- Inner face of the right wall of a moving neck on a cardboard dragon. A motor turns the neck through this face.
- Datum: the motor's axis; x to the rear, z up, mm.
- Motor side: a card plate, 34 mm square, is glued to this face, centred on the axis. Two screw heads stand 1.6 mm out of it, 3.8 mm across, at (0, 7.5) and (0, -7.5). They must place and clock the neck.
- The motor's own screw, with a 3.8 mm head, goes in and out along the axis, through the wall.
- The wall's core and outer face have this outline: (-18, -39) R31, (-39, 22) R80, (-49, 69) R80, (-73, 117) R29, (-74, 145) R8, (-55, 154) R19, (-22, 121) R67, (-4, 47) R79, (24, 10) R14, (33, -15) R19. The core has 5 mm holes at the axis and at both heads. It is fluted, 3.2 mm thick, and touches this face only along ridges 8 mm apart, five of them behind the plate.
- The head's right wall is glued flat to this face near its top, and the neck's front and back panels to its edges.
- Loads: 0.18 N m when the motor stalls; 0.49 N m in peel from a sideways push on the nose, which is near (-175, 168).
- One a year.

This face does two jobs: it locates the neck on the motor's plate, and it passes the load into the wall by glue.

It is 0.4 mm card, cut flat by laser to the wall's outline. Behind the motor's plate it carries a pad, 34 mm square and 3.2 mm thick, glued up from eight layers of the same card. The pad takes the core's place there. Two 4 mm holes, 15 mm apart, fit over the 3.8 mm heads with 0.1 mm all round. The pad's holes are 5 mm, so this sheet alone does the placing. The heads stand 1.6 mm high and pass through it into the pad.

A 5 mm hole on the axis, through sheet and pad, lets the motor's screw and its 3.8 mm head through. The neck can then be taken off without breaking a glue joint.

The heads only locate; the glue carries the load. The nose lies up and forward at about 45°, so the push bends the joint across the plate's diagonal. Peel at the plate's corner is 490 x 24 / (34⁴ / 12) = 0.11 MPa. A stall adds a shear of about 180 x 24 / (34⁴ / 6) = 0.02 MPa at the plate's corners. Both are low for card, which I expect to split at about 0.3 MPa.

The pad is there because the core's own glue would be too weak. The core would hold this face only along five ridges, each with a glue line about 1 mm wide. The push gives 490 / √2 = 346 N mm along the ridges and as much across them. At the end of the outermost ridge that would pull with 346 x 16 / (2 x 34 x (8² + 16²)) + 346 x 17 / (5 x 34³ / 12) = 0.6 N per mm, or about 0.6 MPa: twice what I expect card to bear. The pad is glued all over to this face and to the wall's outer face, so its glue and its layers see no more than the 0.11 MPa above.

I ask the core's designer for a window 34.4 mm square in place of the three holes, centred on the axis, with its sides along x and z. It stays 1 mm inside the wall's outline. The left wall's core needs no window.

The part in FreeCAD (millimetres):

```python
"""Neck horn liner. The right side's inner liner, which the horn plate is glued to, with a pad of solid card behind the plate. Drawn flat: y here is the brief's z, and z here points to the plate."""

import FreeCAD as App
import Part
from FreeCAD import Vector
from math import cos, tan

LINER = 0.4
TAB_PLAY = 0.2
SCREW_HEAD = 3.8
HORN_CIRCLE = 15
HORN_PLATE, PAD_T = 34, 8 * LINER  # the pad is as wide as the plate, and fills the core's thickness with eight layers of liner
HEAD_HOLE = SCREW_HEAD + TAB_PLAY  # over the heads of a plate's two screws, which place and clock what is glued on the plate
ACCESS_HOLE = 5  # in the right side: the tilt horn's screw comes out through it, and the neck then lifts off
NECK_SIDE = [(-18, -39, 31), (-39, 22, 80), (-49, 69, 80), (-73, 117, 29), (-74, 145, 8), (-55, 154, 19), (-22, 121, 67), (-4, 47, 79), (24, 10, 14), (33, -15, 19)]


def course(corners):
    """Lines and arcs through the corners, in order."""
    points, spans = [Vector(x, y, 0) for x, y, radius in corners], []
    for k, (corner, p) in enumerate(zip(corners, points)):
        a = (p - points[k - 1]).normalize()
        b = (points[(k + 1) % len(points)] - p).normalize()
        half = a.getAngle(b) / 2
        run, rise = corner[2] * tan(half), corner[2] * (1 / cos(half) - 1)
        spans.append((p - a * run, p + (b - a).normalize() * rise, p + b * run))
    edges = []
    for k, (start, middle, end) in enumerate(spans):
        edges.append(Part.Arc(start, middle, end).toShape())
        edges.append(Part.LineSegment(end, spans[(k + 1) % len(spans)][0]).toShape())
    return edges


def shape(corners):
    """The face inside an outline."""
    return Part.Face(Part.Wire(course(corners)))


def neck_outline(thickness, hole, heads):
    """With a hole on the tilt axis, and two for the heads of the horn plate's screws."""
    holes = [Part.makeCylinder(hole / 2, thickness + 2, Vector(0, 0, -1))]
    for y in (-HORN_CIRCLE / 2, HORN_CIRCLE / 2):
        holes.append(Part.makeCylinder(heads / 2, thickness + 2, Vector(0, y, -1)))
    return shape(NECK_SIDE).extrude(Vector(0, 0, thickness)).cut(holes)


thickness = LINER
outline = neck_outline(thickness, ACCESS_HOLE, HEAD_HOLE)

# The pad clears the screws' heads widely, so that only the liner places them
pad = Part.makeBox(HORN_PLATE, HORN_PLATE, PAD_T, Vector(-HORN_PLATE / 2, -HORN_PLATE / 2, -PAD_T))
pad = pad.cut([
    Part.makeCylinder(ACCESS_HOLE / 2, PAD_T + 2, Vector(0, y, -PAD_T - 1))
    for y in (-HORN_CIRCLE / 2, 0, HORN_CIRCLE / 2)
])

result = outline.fuse(pad)
Part.show(result)
```
